Two of these join a bath mixer to the pipes in the wall and carry its whole weight.

1. Wall side: a G1/2 female socket, flush with the tiles and 18 mm deep.
2. Mixer side: a G3/4 union nut, which pulls a flat rubber washer (23.5 mm outside, 15 mm hole) against the connector's end, 23 to 25 mm off the tiles.
3. The pipes may be 10 mm out in spacing; the pair must take that up while the mixer's inlets stay 150 mm apart and level.
4. A round cover hides it: room of 27 mm radius at the tiles, shrinking to 21 mm radius at 11 mm off them. The cover screws onto the same G3/4 thread.
5. Bending at the wall is 11.4 N·m each. Water is at 10 bar and 80 °C, and the passage is 50 mm² or more.
6. The fitter turns it with a spanner.
7. 40,000 a year.

Each connector must shift the pipe's axis by at least 5 mm. I offset the two threads by 7.5 mm, so a pair takes up ±15 mm and the fitter need not turn both fully level.

The shape is a crank, so it is hot forged in brass CW617N, and each end is then turned on its own centre. Between the threads lies a web 27 mm wide, 34 mm long and 6 mm thick. Its sides are the spanner flats, and it reaches 21 mm from the union's axis, inside the cover.

The 16 mm and 13 mm bores are each sunk 3.5 mm into the web with a flat-ended cutter; the point of a common 16 mm drill is 4.8 mm long and would break out through the back of the web. They overlap by 1 mm in depth, and their shared opening is about 61 mm². Each leaves 2.5 mm of web at its floor.

The 18 mm neck of the wall thread, bored 13 mm, bears 11,400 N·mm / 417 mm³ = 27 MPa. The web's thin floors bend as well and need a load test.

The model, in FreeCAD:

```python
"""S connector.

The origin is on the union's axis, at the web's face toward the mixer. +Z points to the mixer;
the tiles lie at Z = -6 to -8.
"""

import math

import FreeCAD as App
import Part
from FreeCAD import Vector

G12, G34, G_PITCH = 20.955, 26.441, 1.814  # ISO 228 pipe threads G1/2 and G3/4
PORT_NECK = 18
NECK_L = 3
OFFSET, STUB_L, STUB_NECK, STUB_NECK_L, TAIL_L = 7.5, 17, 23.5, 2, 17  # S connector
WEB_AF, WEB_LONG, WEB_L, WEB_CORNER = 27, 34, 6, 10  # its crank, with flats for a 27 mm spanner
STUB_BORE, TAIL_BORE, BORE_DEEP = 16, 13, 3.5  # the two bores overlap inside the web


def turned(side):
    """A solid about Z, from the corners (r, z) of its side."""
    points = [(0, side[0][1]), *side, (0, side[-1][1])]
    outline = Part.makePolygon([Vector(r, 0, z) for r, z in points + points[:1]])
    return Part.Face(outline).revolve(Vector(0, 0, 0), Vector(0, 0, 1), 360)


def spigot(d, neck, length, pitch, neck_l=NECK_L):
    """The side of a male thread from its tip at -length to the neck at its shoulder, z = 0."""
    lead = 0.6 * pitch
    return [(d / 2 - lead, -length), (d / 2, lead - length), (d / 2, -neck_l - lead), (d / 2 - lead, -neck_l), (neck / 2, -neck_l), (neck / 2, 0)]


def flipped(side):
    return [(r, -h) for r, h in side[::-1]]


def web_outline(inset, z):
    """The web's rounded outline at height z, moved inward by inset."""
    x = WEB_AF / 2 - WEB_CORNER
    y = WEB_LONG / 2 - WEB_CORNER
    y_mid = (WEB_AF - WEB_LONG) / 2
    arcs = []
    for i, (sx, sy) in enumerate([(1, 1), (-1, 1), (-1, -1), (1, -1)]):
        centre = Vector(sx * x, y_mid + sy * y, z)
        arcs.append(Part.makeCircle(WEB_CORNER - inset, centre, Vector(0, 0, 1), 90 * i, 90 * (i + 1)))
    edges = []
    for arc, following in zip(arcs, arcs[1:] + arcs[:1]):
        start = arc.valueAt(arc.LastParameter)
        end = following.valueAt(following.FirstParameter)
        edges += [arc, Part.LineSegment(start, end).toShape()]
    return Part.Wire(edges)


STUB = flipped(spigot(G34, STUB_NECK, STUB_L, G_PITCH, STUB_NECK_L))  # G3/4, for the union nut
TAIL = spigot(G12, PORT_NECK, TAIL_L, G_PITCH)  # G1/2, for the pipe in the wall
TAIL_AT = Vector(0, -OFFSET, -WEB_L)

web = Part.makeLoft(
    [web_outline(WEB_L * math.tan(math.radians(3)), -WEB_L), web_outline(0, 0)],
    True,  # solid
    True,  # ruled
)

stub_bore = Part.makeCylinder(STUB_BORE / 2, STUB_L + BORE_DEEP, Vector(0, 0, -BORE_DEEP))
tail_bore = Part.makeCylinder(TAIL_BORE / 2, TAIL_L + BORE_DEEP, Vector(0, -OFFSET, -WEB_L - TAIL_L))

result = (
    web.fuse(turned(STUB))
    .fuse(turned(TAIL).translated(TAIL_AT))
    .cut(stub_bore)
    .cut(tail_bore)
)
Part.show(result)
```
